Moving platform of a delta robot: six rods carry it, and a tool spindle turns in it. Datum: tool axis and ball plane, z up.

- Ball studs: three pairs, 120° apart, on lines 45 mm from the axis. Collar faces ±22 mm from each pair's middle; M8, 14 mm long, 15 mm collar.
- Upper bearing, 15 × 32 × 13, z = −8 to 5, clamped by a 50 mm ring with four M3 on 40 mm. Lower bearing, 20 × 32 × 7, z = −37 to −30, free to slide.
- Two rotary seals on a 20 mm track, in grooves 24.9 × 2.2 mm at z = −14 and −24. Air enters the spindle between them, from an M5 fitting on the rim.
- A 40 mm yoke turns above z = 9; the 40 mm tool flange ends at z = −46.
- An M3 screw holds the air tube's clip under the rear lobe (+y), at x = 17.6, y = 38.5. To set the tool's zero, a 3 mm pin goes through the housing from +x into the tool flange, at z = −41.5.
- Loads: 1.2 kN per ball, 1.8 kN along the axis.
- Accelerated at up to 13 g; hosed down.
- 200 a year.

Every gram here is thrown about at 13 g, and the bores must line up, so I mill the part from one block of 6061-T6. At 200 a year a casting would still need most of the same cuts.

The top is a 74 mm disc, 16 mm thick at its lobes. The three lobes are 44 mm wide, as the collars ask, and end 8 mm outside the stud line, which leaves 4 mm round each M8 thread, but only 1.4 mm where the clip's M3 hole passes one of them.

The disc holds the upper bearing and a 56 mm housing below it the lower one, 32 mm apart between centres. The upper seat is tight and takes the thrust; the lower one lets its bearing slide.

Air goes from the rim down a 3.3 mm hole at 21 mm radius, past the upper bearing, and across into a ring groove between the seals. This hole leaves at least 3 mm of wall to the bearing, beside its threaded mouth, and 5.3 mm to the outside. Vents behind both seals keep vacuum and pressure off the bearings.

CAD program (build123d, mm):

```python
"""Platform."""

import math
from collections import namedtuple
from build123d import *

LEG_AZIMUTHS = (210, 330, 90)  # left, right and rear leg
PLATFORM_RADIUS = 45
EDGE = 0.5  # lead-in chamfers
Thread = namedtuple("Thread", "d pitch core clear")
M3 = Thread(3, 0.5, 2.5, 3.4)
M4 = Thread(4, 0.7, 3.3, 4.5)
M5 = Thread(5, 0.8, 4.2, 5.5)
M8 = Thread(8, 1.25, 6.8, 9)
RUN_OUT = 2  # pitches drilled past a blind thread
Seal = namedtuple("Seal", "cord width depth")  # an O-ring's cord, its groove's width, and the depth left there for the cord
BAR_HALF = 22
STUD_THREAD_L = 14
DISC_R, DISC_Z, LOBE_H, LOBE_ROUND, LOBE_BLEND = 37, -14, 8, 6, 5
HOUSING_D, HOUSING_Z = 56, -44
Bearing = namedtuple("Bearing", "bore d width land ball rows")  # land: across the inner ring
SPINDLE_BEARING, BEARING_Z = Bearing(15, 32, 13, 20.4, 4, (3.75, 9.25)), -8  # fixed: both its rings are clamped, and it takes 2.7 kN either way
LOW_BEARING, LOW_BEARING_Z = Bearing(20, 32, 7, 23.8, 3.5, (3.5,)), -37  # floating: its outer ring slides in an H7 seat
SEAT_PRESS = 0.02
RETAINER_D = 50
RETAINER_BORE = 28
RETAINER_PCD = 40
RETAINER_GAP = 0.2
GALLERY_Z, GALLERY_D, GALLERY_L, LAND_D, LAND_L, LAND_LEAD = -19, 24, 5, 20.3, 1.4, 0.3
GLIDE_SEAL, GLIDE_T = Seal(1.8, 2.2, 1.45), 1  # a PTFE ring on an O-ring, on each side of the gallery, seals both ways and runs dry
TRACK_D = 19.97
VENT_D, VENT_ANGLE, VENT_Z = 2.5, 150, -10  # the room between each seal and its bearing is open to the air
DRAIN_ANGLE = -10
DRAIN_Z = -28
DRAIN_TAPPED = 7.5
AIR_ANGLE, AIR_Z, AIR_FLAT, RISER_R, PLUG_TAPPED = 30, -7, 36.5, 21, 5.2  # the air enters the rim from the side, under the yoke and the rods
CLIP_SCREW = (34.5, 24.5)
CLIP_TAPPED = 6
TOOL_ZERO_D = 3
TOOL_ZERO_Z = -41.5
TOOL_FLANGE_D = 40
PORT_TAPPED = 7
RING_TAPPED = 8
STUD_TAPPED = STUD_THREAD_L + 3
BEARING_TOP = BEARING_Z + SPINDLE_BEARING.width
RETAINER_FLOOR = BEARING_TOP - RETAINER_GAP
GLIDE_GROOVE_D = round(TRACK_D) + 2 * (GLIDE_T + GLIDE_SEAL.depth)
GLIDE_ZS = [GALLERY_Z + side * (GALLERY_L / 2 + LAND_L + GLIDE_SEAL.width / 2) for side in (1, -1)]
LAND_TOP, LAND_FOOT = (z + side * (GLIDE_SEAL.width / 2 + LAND_L) for z, side in zip(GLIDE_ZS, (1, -1)))


def polar(r, angle):
    return r * math.cos(math.radians(angle)), r * math.sin(math.radians(angle))


def circle_of(d, count, start=0):
    return [polar(d / 2, start + 360 * k / count) for k in range(count)]


RETAINER_SCREWS = circle_of(RETAINER_PCD, 4, AIR_ANGLE + 45)


def outline(points, plane=Plane.XZ):
    """A closed sketch through the points; a third number is the radius of an arc to that point, positive clockwise."""
    with BuildSketch(plane) as sketch:
        with BuildLine():
            for a, b in zip(points, [*points[1:], points[0]]):
                RadiusArc(a[:2], b[:2], b[2]) if len(b) == 3 else Line(a[:2], b[:2])
        make_face()
    return sketch.sketch


def ring_section(bore, d, z0, z1):
    return outline([(bore / 2, z0), (d / 2, z0), (d / 2, z1), (bore / 2, z1)])


def point_of(d, angle=140):
    return d / 2 / math.tan(math.radians(angle / 2))


def hole_shapes(plane, spots, section):
    with BuildPart(mode=Mode.PRIVATE) as hole:
        revolve(outline(section))
    return [hole.part.solid().moved(plane.location * Pos(spot)) for spot in spots]


def holes(plane, spots, d, depth, pointed=False):
    """Holes from the plane, against its normal."""
    return hole_shapes(plane, spots, [(0, 0), (d / 2, 0), (d / 2, -depth), (0, -depth - pointed * point_of(d))])


def tapped_holes(plane, spots, thread, depth):
    """Blind tapped holes, with the drill's run-out."""
    r, core, drilled = thread.d / 2, thread.core / 2, depth + RUN_OUT * thread.pitch
    return hole_shapes(plane, spots, [(0, 0), (r, 0), (r, -depth), (core, -depth), (core, -drilled), (0, -drilled - point_of(thread.core))])


def drill(plane, spots, d, depth, pointed=False):
    add(holes(plane, spots, d, depth, pointed), mode=Mode.SUBTRACT)


def tap(plane, spots, thread, depth):
    add(tapped_holes(plane, spots, thread, depth), mode=Mode.SUBTRACT)


def facing(z):
    """The plane at that height, looking down."""
    return Plane((0, 0, z), x_dir=(1, 0, 0), z_dir=(0, 0, -1))


def stud_seat(face):
    """Tapped for a ball stud; the drill meets the one from the other side."""
    drill(face, [(0, 0)], M8.core, BAR_HALF)
    drill(face, [(0, 0)], M8.d, STUD_TAPPED)


def platform_outline():
    with BuildSketch() as sketch:
        Circle(DISC_R)
        with PolarLocations(0, 3, LEG_AZIMUTHS[2]):
            Rectangle(PLATFORM_RADIUS + LOBE_H, 2 * BAR_HALF, align=(Align.MIN, Align.CENTER))
        inner = [v for v in sketch.vertices() if abs(math.hypot(v.X, v.Y) - DISC_R) < 0.01]
        fillet(inner, LOBE_BLEND)
    return sketch.sketch


def platform_inside():
    """From the top down: recess for the retainer, fixed bearing's seat, vented room; then the seals' land, floating bearing's seat, room for the tool flange."""
    recess, seat, vent, land = RETAINER_D / 2 + EDGE, (SPINDLE_BEARING.d - SEAT_PRESS) / 2, RETAINER_BORE / 2, LAND_D / 2
    low, room = LOW_BEARING.d / 2, TOOL_FLANGE_D / 2 + 1
    upper = [(recess, LOBE_H), (recess, RETAINER_FLOOR), (seat + EDGE, RETAINER_FLOOR), (seat, RETAINER_FLOOR - EDGE), (seat, BEARING_Z), (vent, BEARING_Z), (vent, LAND_TOP), (land, LAND_TOP)]
    lower = [(land, LAND_FOOT + LAND_LEAD), (land + LAND_LEAD, LAND_FOOT), (low, LAND_FOOT), (low, LOW_BEARING_Z - EDGE), (low + EDGE, LOW_BEARING_Z - 1), (room, LOW_BEARING_Z - 1), (room, HOUSING_Z)]
    return upper, lower


def platform_grooves():
    """The two seals' grooves and the air gallery between them: diameter, middle, width."""
    return [*((GLIDE_GROOVE_D, z, GLIDE_SEAL.width) for z in GLIDE_ZS), (GALLERY_D, GALLERY_Z, GALLERY_L)]


def platform_outside():
    """From the housing's lower end up to the lobes."""
    r = HOUSING_D / 2
    return [(r - 1, HOUSING_Z), (r, HOUSING_Z + 1), (r, DISC_Z), (DISC_R - 3, DISC_Z), (DISC_R, DISC_Z + 3), (DISC_R, -LOBE_H)]


def stud_planes():
    """The six faces of the platform that take a ball stud."""
    return [Plane(Rot(0, 0, a) * Pos(PLATFORM_RADIUS, way * BAR_HALF, 0) * Rot(-90 * way, 0, 0)) for a in LEG_AZIMUTHS for way in (-1, 1)]


def radial_plane(angle, r, z):
    return Plane((*polar(r, angle), z), x_dir=(0, 0, 1), z_dir=(*polar(1, angle), 0))


def platform_galleries():
    """From the air port in to the riser, down the riser, and across into the gallery: mouth, thread, length, thread depth."""
    riser = Plane((*polar(RISER_R, AIR_ANGLE), RETAINER_FLOOR))
    return [(radial_plane(AIR_ANGLE, AIR_FLAT, AIR_Z), M5, AIR_FLAT - RISER_R, PORT_TAPPED),
            (riser, M4, RETAINER_FLOOR - GALLERY_Z + 1, PLUG_TAPPED),
            (radial_plane(AIR_ANGLE, HOUSING_D / 2, GALLERY_Z), M4, (HOUSING_D - GALLERY_D) / 2 + EDGE, PLUG_TAPPED)]


def platform_vents():
    """From outside into the room under the upper and over the lower bearing: mouth, length."""
    return [(radial_plane(VENT_ANGLE, DISC_R, VENT_Z), DISC_R - RETAINER_BORE / 2 + EDGE), (radial_plane(DRAIN_ANGLE, HOUSING_D / 2, DRAIN_Z), (HOUSING_D - LOW_BEARING.d) / 2 + EDGE)]


def clip_seat():
    """Under the rear lobe."""
    return facing(-LOBE_H).shift_origin(Vector(*CLIP_SCREW, -LOBE_H).rotate(Axis.Z, AIR_ANGLE))


upper, lower = platform_inside()
with BuildPart() as platform:
    extrude(platform_outline(), amount=LOBE_H, both=True)
    fillet([e for e in platform.edges().filter_by(GeomType.LINE) if abs(e.length - 2 * BAR_HALF) < 0.01], LOBE_ROUND)
    revolve(outline([(0, HOUSING_Z), *platform_outside(), (0, -LOBE_H)]))
    revolve(outline([(0, LOBE_H), *upper, *lower, (0, HOUSING_Z)]), mode=Mode.SUBTRACT)
    for d, z, width in platform_grooves():
        revolve(ring_section(0, d, z - width / 2, z + width / 2), mode=Mode.SUBTRACT)
    with Locations(Rot(0, 0, AIR_ANGLE) * Pos(AIR_FLAT, 0, 0)):
        Box(DISC_R - AIR_FLAT + 1, 2 * LOBE_H, -2 * DISC_Z, align=(Align.MIN, Align.CENTER, Align.CENTER), mode=Mode.SUBTRACT)
    for plane in stud_planes():
        stud_seat(plane)
    for plane, size, length, depth in platform_galleries():
        drill(plane, [(0, 0)], size.core, length, pointed=True)
        drill(plane, [(0, 0)], size.d, depth)
    for plane, length in platform_vents():
        drill(plane, [(0, 0)], VENT_D, length)
    tap(platform_vents()[1][0], [(0, 0)], M4, DRAIN_TAPPED)
    tap(Plane.XY.offset(RETAINER_FLOOR), RETAINER_SCREWS, M3, RING_TAPPED)
    tap(clip_seat(), [(0, 0)], M3, CLIP_TAPPED)
    drill(radial_plane(0, HOUSING_D / 2, TOOL_ZERO_Z), [(0, 0)], TOOL_ZERO_D, HOUSING_D / 2)

result = platform.part
```
